This part carries a 3.5-inch disk in a server tray and joins it to the tray's front. Datum: centre x = 0, underside z = 0, rear of the front's shield y = 0, backwards positive.

- Disk to SFF-8301, up to 101.85 wide, 750 g; connector end at y = 166; base 0.45 above the floor, over a 0.25 film. Its 6-32 screws may enter 3.56.
- Bay 107 wide.
- Front unit 103.2 wide between the sides. Screws of 2.5 at x = -29.5 and 33, z = 7, and through both sides at y = -5.4, z = 14.1. Pegs of 2 at x = -38.5 and 39, z = 5.2.
- The front pulls with 330 N, possibly all on one side.
- Two light pipes, 1.5 wide and 2 high, run along the left side at z = 13.3 and 17.7, joined by webs 0.75 thick beside the rail. Between y = 30 and 8 they drop by 8.2, and they enter the front at x = -49.5 to -48, z = 5.1 and 9.5.
- Each side carries a hooked contact spring, 9 × 16, round the side screw, and a bowed spring of 17 span.
- 200,000 a year.

The bay leaves about 2.6 beside the widest disk, so I fold the pan from 0.61 galvanised steel in a progressive die. Inward lips stiffen the 20 high rails. Dimples leave 101.9 for the disk and sink its screw heads; the left ones stand further in, because the light pipes share that side. Lanced tabs hold the pipes.

The 330 N pull decides the front end. Upright brackets alone would bend at their folds, so each rail continues as a T-shaped wing with the side screw in it. Its neck is 9.6 high: 330 / (9.6 × 0.61) = 56 MPa, in the plane of the sheet. The T's edges also take the contact spring's hooks. The brackets keep the pegs and rear screws, and the rails' lips begin 0.15 behind them as props.

Slots and windows lighten the floor. Slits separate the lips where folds meet, and the rail tips taper from below to find the bay.

CAD program (FreeCAD, mm):

```python
"""Pan."""

import math
import FreeCAD as App
import Part
from FreeCAD import Vector

DISK_HOLES = (28.5, 70.1, 130.1)  # from the connector end, which is flush with the rail tips
DISK_HOLE_UP = 6.35
DISK_HOLE_D = 3.7
DISK_LIFT = 0.2  # the disk hangs on its screws this far over the film, for the tolerance of its holes
PAN_T, PAN_R = 0.61, 0.5
PAN_BEND = PAN_T + PAN_R
HALF, RAIL_LENGTH = 53, 166
RAIL_H = 20
FLOOR_END, TONGUE_X, TONGUE_END = 157, (-42, -2.5), 161.5
LIP = {-1: 2.15, 1: 1.75}  # left and right; 102.1 between them
STANDOFF = {-1: 2.35, 1: 1.75}  # the screw dimples leave 101.9 for the SFF-8301 disk
RAIL_STEPS = {-1: [(RAIL_LENGTH, RAIL_H)], 1: [(139, RAIL_H), (152.5, 17), (RAIL_LENGTH, 14)]}  # each step's end and height
TIP_RISE = {-1: 10, 1: 6}  # the tips taper from below
RELIEF = 0.8  # slits where folded lips meet
BRACKET_Y, SILL_H = 1.4, 3
BRACKET_X = ((PAN_BEND - HALF, -24.8), (27.5, HALF - PAN_BEND))
CORNER_Y = BRACKET_Y + PAN_BEND + RELIEF
LIP_Y = BRACKET_Y + PAN_T + 0.15  # the rails' lips begin close behind the brackets, and prop them
PIPE_NOTCH = (-45, 3.5, 12)  # x, bottom and top, in the left bracket
RAIL_FRONT, WING_DIMPLE = 0.3, 0.8
FIX_X, PEG_X = (-29.5, 33), (-38.5, 39)  # the screws and pegs that hold the bezel
FIX_Z = 7
FIX_HOLE_D = 2.9
PEG_Z = 5.2
PEG_HOLE_D = 2.4
TAB_Y, TAB_L, TAB_W, TAB_H = (70, 110, 150), 6, 2, 1.45  # lanced tabs over the webs that join the light pipes
FILM_T = 0.25
BORDER = 0.15  # bare steel round each opening
SLOT_W, SLOT_PITCH, SLOT_X, SLOT_TOP, ROW, ROW_WEB = 3, 6, -37, 153, 15, 3
THIRDS, HALVES, LONG, SHORT = [(0, 1), (1, 4), (4, 6)], [(0, 3), (3, 6)], [(0, 2), (2, 6)], [(0, 1), (3, 4), (5, 6)]
COLUMNS = [THIRDS, HALVES, LONG, HALVES, THIRDS, HALVES, SHORT, SHORT, THIRDS, HALVES, LONG, HALVES, THIRDS, HALVES, LONG]
WINDOW, WINDOW_FIRST, WINDOW_PITCH, WINDOW_R = (27, 17.5), (-25, 14.2), (30, 21), 1
NARROW, NARROW_FIRST, NARROW_PITCH, NARROW_R = (3, 26), (-43.2, 37.3), 43.4, 0.5
ROUND_D, ROUND_FIRST, ROUND_PITCH = 5, (2, 85.3), 44.5
SIDE_LEAF_HALF, SIDE_LEAF_PITCH, SIDE_LEAF_SECTIONS = 4.5, 3.2, 5
RAIL_LEAF_HALF = 8.5
BOW_AT = {-1: (88.5, 7), 1: (104.5, 15)}  # y and z on each rail
BOW_SLOT = (1.6, 5)
HOOK_Y = -0.9
WING_Y, WING_FRONT = HOOK_Y - SIDE_LEAF_HALF, HOOK_Y - 2 * SIDE_LEAF_HALF
HEIGHT = 27.2
LEVER_FOOT = 1  # underside of the front unit's lever; the side screws sit midway between it and the front's top, HEIGHT
MID = (LEVER_FOOT + HEIGHT) / 2
PIPE_Z = (13.3, 17.7)

XY = App.Rotation()
XZ = App.Rotation(Vector(1, 0, 0), 90)  # extrudes toward -y
YZ = App.Rotation(Vector(1, 1, 1), 120)  # extrudes toward +x


def outline(corners):
    """A face from corners (x, y) or (x, y, radius)."""
    points = [Vector(c[0], c[1], 0) for c in corners]
    edges, ends = [], []
    for i, (x, y, *radius) in enumerate(corners):
        corner = start = end = points[i]
        if radius:
            r = radius[0]
            back = (points[i - 1] - corner).normalize()
            ahead = (points[(i + 1) % len(points)] - corner).normalize()
            half = back.getAngle(ahead) / 2
            start = corner + back * (r / math.tan(half))
            end = corner + ahead * (r / math.tan(half))
            middle = corner + (back + ahead).normalize() * (r / math.sin(half) - r)
            edges.append(Part.Arc(start, middle, end).toShape())
        ends.append((start, end))
    for (_, end), (start, _) in zip(ends, ends[1:] + ends[:1]):
        edges.append(Part.LineSegment(end, start).toShape())
    return Part.Face(Part.Wire(Part.sortEdges(edges)[0]))


def slab(corners, amount, origin=(0, 0, 0), rotation=XY):
    solid = outline(corners).extrude(Vector(0, 0, amount))
    solid.Placement = App.Placement(Vector(*origin), rotation)
    return solid


def rectangle(x, y, width, length, radius):
    """Rounded corners round the middle (x, y)."""
    return [(x + i * width / 2, y + j * length / 2, radius) for i, j in ((-1, -1), (1, -1), (1, 1), (-1, 1))]


def slot(x, y, length, width):
    """A round-ended slot along y, as deep as the floor."""
    r, h = width / 2, (length - width) / 2
    a, b = Vector(x + r, y + h, 0), Vector(x - r, y + h, 0)
    c, d = Vector(x - r, y - h, 0), Vector(x + r, y - h, 0)
    wire = Part.Wire([
        Part.Arc(a, Vector(x, y + h + r, 0), b).toShape(),
        Part.LineSegment(b, c).toShape(),
        Part.Arc(c, Vector(x, y - h - r, 0), d).toShape(),
        Part.LineSegment(d, a).toShape(),
    ])
    return Part.Face(wire).extrude(Vector(0, 0, PAN_T))


def block(xs, ys, zs):
    (x0, x1), (y0, y1), (z0, z1) = sorted(xs), sorted(ys), sorted(zs)
    return Part.makeBox(x1 - x0, y1 - y0, z1 - z0, Vector(x0, y0, z0))


def bend(start, end, toward, radius, thickness):
    """A right-angle bend round the line from start to end, filling the quadrant that toward points into."""
    start, toward = Vector(*start), Vector(*toward).normalize()
    axis = Vector(*end) - start
    across = axis.cross(toward).normalize()
    outer = radius + thickness
    a, b = (toward - across) * 0.5 ** 0.5, (toward + across) * 0.5 ** 0.5
    wire = Part.Wire([
        Part.Arc(start + a * outer, start + toward * outer, start + b * outer).toShape(),
        Part.LineSegment(start + b * outer, start + b * radius).toShape(),
        Part.Arc(start + b * radius, start + toward * radius, start + a * radius).toShape(),
        Part.LineSegment(start + a * radius, start + a * outer).toShape(),
    ])
    return Part.Face(wire).extrude(axis)


def dimple(body, origin, normal, top, height, thickness, hole):
    """Embosses the sheet of the body; origin lies on the face that it rises from."""
    origin, normal = Vector(*origin), Vector(*normal)
    outside = Part.makeCone(top / 2 + height, top / 2, height, origin, normal)
    inside = Part.makeCone(top / 2 + height, top / 2, height, origin - normal * thickness, normal)
    return body.fuse(outside).cut(inside).cut(Part.makeCylinder(hole / 2, height + 1, origin, normal))


def seat(hole):
    """The floor of a screw's dimple in the pan, and the face of the head that bears on it."""
    return hole + 2 * PAN_T


def tongue():
    """The floor's rear edge, from right to left."""
    left, right = TONGUE_X
    return [(right, FLOOR_END, 1), (right, TONGUE_END, 2), (left, TONGUE_END, 2), (left, FLOOR_END, 1)]


def disk_screws(side):
    """y of the screws in a rail; only the right one has the middle hole."""
    return [RAIL_LENGTH - y for y in (DISK_HOLES if side > 0 else DISK_HOLES[::2])]


def rail_steps(side):
    """Each lip's start, end and height."""
    starts = [LIP_Y] + [end + RELIEF for end, _ in RAIL_STEPS[side]]
    return [(start, end, top) for start, (end, top) in zip(starts, RAIL_STEPS[side])]


DISK_SCREW_Z = PAN_T + FILM_T + DISK_LIFT + DISK_HOLE_UP
TAB_Z = sum(PIPE_Z) / 2
FRONT_LIPS = [(*BRACKET_X[0], RAIL_H), (BRACKET_X[0][1] + RELIEF, BRACKET_X[1][0] - RELIEF, SILL_H), (*BRACKET_X[1], RAIL_H)]
BOW_SLOTS = [way * (RAIL_LEAF_HALF + BOW_SLOT[0] / 2) for way in (-1, 1)]


def pipe_notch():
    """x and z of its corners, from the bottom up."""
    x, low, high = PIPE_NOTCH
    return [(BRACKET_X[0][0], low), (x, low, 0.5), (x, high, 0.5), (BRACKET_X[0][0], high)]


def wing():
    """y and z of a rail's front end, from the top down: a T, whose neck lies between the side spring's rear hooks."""
    head, neck = SIDE_LEAF_PITCH * SIDE_LEAF_SECTIONS / 2, RAIL_H - PAN_BEND - MID
    upper = [(HOOK_Y, neck, 0.3), (HOOK_Y, head, 0.3), (WING_FRONT, head, 0.3)]
    lower = [(y, -z, r) for y, z, r in upper[::-1]] + [(RAIL_FRONT, -neck, 0.3)]
    return [(y, MID + z, r) for y, z, r in upper + lower] + [(RAIL_FRONT, PAN_BEND, 0.3)]


edge, root, under = HALF - PAN_BEND, BRACKET_Y + PAN_BEND, RAIL_H - PAN_BEND

# Floor
pan = slab([(-edge, root), (edge, root), (edge, FLOOR_END), *tongue(), (-edge, FLOOR_END)], PAN_T)
openings = [slot(SLOT_X + k * SLOT_PITCH, SLOT_TOP - ((a + b) * ROW - ROW_WEB) / 2,
                 (b - a) * ROW - ROW_WEB - 2 * BORDER, SLOT_W - 2 * BORDER)
            for k, column in enumerate(COLUMNS) for a, b in column]
windows = [(WINDOW_FIRST[0] + i * WINDOW_PITCH[0], WINDOW_FIRST[1] + j * WINDOW_PITCH[1])
           for i in range(3) for j in range(3) if (i, j) != (1, 2)]
narrow = [(NARROW_FIRST[0], NARROW_FIRST[1] + k * NARROW_PITCH) for k in range(3)]
for points, (width, length), radius in ((windows, WINDOW, WINDOW_R), (narrow, NARROW, NARROW_R)):
    for x, y in points:
        openings.append(slab(rectangle(x, y, width - 2 * BORDER, length - 2 * BORDER, radius), PAN_T))
holes = [(ROUND_FIRST[0], ROUND_FIRST[1] + k * ROUND_PITCH) for k in range(2)]
openings += [Part.makeCylinder(ROUND_D / 2 - BORDER, PAN_T, Vector(x, y, 0)) for x, y in holes]
pan = pan.cut(openings)

# Rails, with their wings, lips, screw dimples and spring slots
for side in (-1, 1):
    pan = pan.fuse(bend((side * edge, CORNER_Y, PAN_BEND), (side * edge, FLOOR_END, PAN_BEND), (side, 0, -1), PAN_R, PAN_T))
    skyline = []
    for start, end, top in rail_steps(side):
        z = top - PAN_BEND
        skyline += [(start - RELIEF, z), (end, z)]
    pan = pan.fuse(slab(
        [(FLOOR_END, PAN_BEND), (RAIL_LENGTH, TIP_RISE[side], 1), *skyline[::-1], *wing()],
        -side * PAN_T, (side * HALF, 0, 0), YZ,
    ))
    for start, end, top in rail_steps(side):
        pan = pan.fuse(bend((side * edge, start, top - PAN_BEND), (side * edge, end, top - PAN_BEND), (side, 0, 1), PAN_R, PAN_T))
        pan = pan.fuse(block((side * edge, side * (HALF - LIP[side])), (start, end), (top - PAN_T, top)))
    for y in disk_screws(side):
        pan = dimple(pan, (side * (HALF - PAN_T), y, DISK_SCREW_Z), (-side, 0, 0),
                     seat(DISK_HOLE_D), STANDOFF[side] - PAN_T, PAN_T, DISK_HOLE_D)
    pan = dimple(pan, (side * (HALF - PAN_T), WING_Y, MID), (-side, 0, 0), seat(FIX_HOLE_D), WING_DIMPLE, PAN_T, FIX_HOLE_D)
    for y in BOW_SLOTS:
        pan = pan.cut(slab(rectangle(BOW_AT[side][0] + y, BOW_AT[side][1], *BOW_SLOT, 0.3),
                           -side * PAN_T, (side * HALF, 0, 0), YZ))

# Lanced tabs that hold the light pipes
skew, run = PAN_T * math.tan(math.pi / 8), TAB_L - TAB_H * (2 ** 0.5 - 1)
tab = [(0, skew / 2), (0, -skew / 2), (TAB_H, -TAB_H - skew / 2), (TAB_H, -run), (TAB_H + PAN_T, -run),
       (TAB_H + PAN_T, -TAB_H + skew / 2), (PAN_T, skew / 2)]
for y in TAB_Y:
    pan = pan.cut(block((-HALF, -HALF + PAN_T), (y - TAB_L, y), (TAB_Z - TAB_W / 2, TAB_Z + TAB_W / 2)))
    pan = pan.fuse(slab(tab, TAB_W, (-HALF, y, TAB_Z - TAB_W / 2)))

# Sill and the two brackets that carry the bezel
(a, b), (c, d) = BRACKET_X
pan = pan.fuse(bend((a, root, PAN_BEND), (d, root, PAN_BEND), (0, -1, -1), PAN_R, PAN_T))
pan = pan.fuse(slab([
    (a, PAN_BEND), (d, PAN_BEND), (d, under), (c, under), (c, SILL_H - PAN_BEND),
    (b, SILL_H - PAN_BEND), (b, under), (a, under), *pipe_notch()[::-1]], -PAN_T, (0, BRACKET_Y, 0), XZ))
for left, right, top in FRONT_LIPS:
    pan = pan.fuse(bend((left, BRACKET_Y - PAN_R, top - PAN_BEND), (right, BRACKET_Y - PAN_R, top - PAN_BEND), (0, 1, 1), PAN_R, PAN_T))
    pan = pan.fuse(block((left, right), (0, BRACKET_Y - PAN_R), (top - PAN_T, top)))
for x in FIX_X:
    pan = dimple(pan, (x, BRACKET_Y, FIX_Z), (0, -1, 0), seat(FIX_HOLE_D), BRACKET_Y, PAN_T, FIX_HOLE_D)
for x in PEG_X:
    pan = pan.cut(Part.makeCylinder(PEG_HOLE_D / 2, PAN_T, Vector(x, BRACKET_Y, PEG_Z), Vector(0, 1, 0)))

result = pan.removeSplitter()
Part.show(result)
```
